Between a printer's lift guide and its overhung beam goes this part, and its centre is the datum for every size here. Behind it are two rail blocks with M3 threads 4 mm deep at x ±12.5, heights ±21.5 and ±41.5, and between them the lift's yoke, with M3 threads at x 0, heights ±5. The beam's flat 5 mm web bolts on in front with M4 at x ±21, heights 0 and 30, and is located by 4 mm dowels at x ±21, height 15; at the bottom of travel the console is 54 mm below the datum. The beam brings 3.3 N m of tilt in its own plane, the yoke lifts with up to 118 N, and each of the 200 printers a year has one.

Two bolt patterns meet here, one for each side, and the beam has to lie flat over the top of the other. So all the screws to blocks and yoke are sunk: 6.5 mm counterbores, 3 mm deep, take an M3 head flush.

That sets the thickness. In 6 mm, 3 mm stays under the heads, and a 6 mm screw enters the block by 3 of its 4 mm. The beam's M4 screws enter the plate by 5 mm.

The dowels can take the tilt without help from friction: 3.3 N m over 42 mm is 79 N on each. Their holes are reamed for a press fit, so the dowels stay here when the beam comes off.

It is milled from aluminium flat bar and anodised black. The outline, 56 x 94 mm, leaves 7 mm beside the beam's bolts and 5.5 mm beyond the outer block screws, and clears the console by 7 mm.

The model, in CadQuery:

```python
"""Z saddle, drawn lying on its back: heights run along y, and z goes from the blocks' side at 0 to the beam's side at 6."""

import cadquery as cq

CLEAR = {2: 2.4, 2.5: 2.9, 3: 3.4, 4: 4.5, 5: 5.5, 6: 6.6}
COUNTERBORE = {3: 6.5, 4: 8, 5: 10}
LEAD_IN = 0.3
DOWEL_D = 4
PRESS = 0.02
MGN15C = dict(w=15, h=10, pitch=40, m=3, top=16, gap=4, wide=32, long=42, holes=(20, 25), deep=4)
Z_BLOCKS = (148.5, 211.5)
Z_SADDLE = (56, 94, 6)
YOKE_Z = 180
YOKE_SCREWS = (-5, 5)
BEAM_BOLTS, BEAM_DOWELS = [(u, v) for u in (-21, 21) for v in (0, 30)], [(-21, 15), (21, 15)]


def grid(a, b, x=0, y=0):
    return [(x + i * a / 2, y + j * b / 2) for i in (-1, 1) for j in (-1, 1)]


SADDLE_SCREWS = [s for z in Z_BLOCKS for s in grid(*MGN15C["holes"][::-1], 0, z - YOKE_Z)]

seat_d = DOWEL_D - PRESS
saddle = (
    cq.Workplane("XY")
    .box(*Z_SADDLE, centered=(True, True, False))
    .edges("|Z")
    .fillet(3)
    .faces(">Z")
    .workplane(origin=(0, 0, 0))
    .pushPoints(SADDLE_SCREWS + [(0, v) for v in YOKE_SCREWS])
    .cboreHole(CLEAR[3], COUNTERBORE[3], 3)
    .faces(">Z")
    .workplane(origin=(0, 0, 0))
    .pushPoints(BEAM_BOLTS)
    .hole(4)
    # A reamed seat with its lead-in.
    .faces(">Z")
    .workplane(origin=(0, 0, 0))
    .pushPoints(BEAM_DOWELS)
    .cskHole(seat_d, seat_d + 2 * LEAD_IN, 90)
)

result = saddle
```
